Five tubes of paper cups stand in a ring on a slowly turning hub, and this upright in the middle ties the hub to a fixed steadying post above, so that someone who leans on the tubes while loading doesn't strain the hub's small bearings. Measured up from the turret's table, the hub offers a spigot of 15.5 mm diameter from 36 to 54, a disc with an 18.3 mm hole lies at 324 to 330, and the fixed post, 15 mm in diameter, hangs from an arm at 532 down to 506. The tubes come within 50 mm of the axis and the cup stacks reach 467; allow a 100 N push at 330, in humid air, for 300 kiosks a year.

Both ends want a socket, one over the hub's spigot and one around the fixed post, so this is a tube. An 18 × 1.2 mm tube has a bore of 15.6 mm: a close fit on the 15.5 spigot, and 0.3 mm of running room all round the 15 mm post. Its outside passes the disc's 18.3 mm hole.

It runs from 36 to 530 mm, so it is 494 mm long. The top stops 2 mm short of the arm and takes in 24 mm of the post. It meets the post well above the cups at 467.

With 100 N at 330, held at about 45 and 518, the bending moment is 100 × 285 × 188 / 473 = 11,300 N mm. The section modulus is 250 mm³, so the stress is 45 MPa.

304 needs no paint in humid air over cups. Standard tube is sawn square to length, but its wall may be a tenth off, which puts the bore anywhere from 15.4 to 15.8 mm, and at 15.4 it won't go over the spigot. So each end is reamed to 15.6 mm, 25 mm deep, before the tube is passivated; where the bore is wider, the epoxy that joins it to the spigot fills the gap.

The part in CadQuery (millimetres):

```python
"""Turret spindle."""

import cadquery as cq

DISC_T = 6
HUB_TOP = 30
SPINDLE_D, SPINDLE_WALL, SPINDLE_TOP = 18, 1.2, 530


def tube(d, wall, start, end):
    return (
        cq.Workplane("XY", origin=(0, 0, start))
        .circle(d / 2)
        .circle(d / 2 - wall)
        .extrude(end - start)
    )


# reaches up to the fixed post, above the cups and clear of the tubes' mouths
spindle = tube(SPINDLE_D, SPINDLE_WALL, HUB_TOP + DISC_T, SPINDLE_TOP)

result = spindle
```
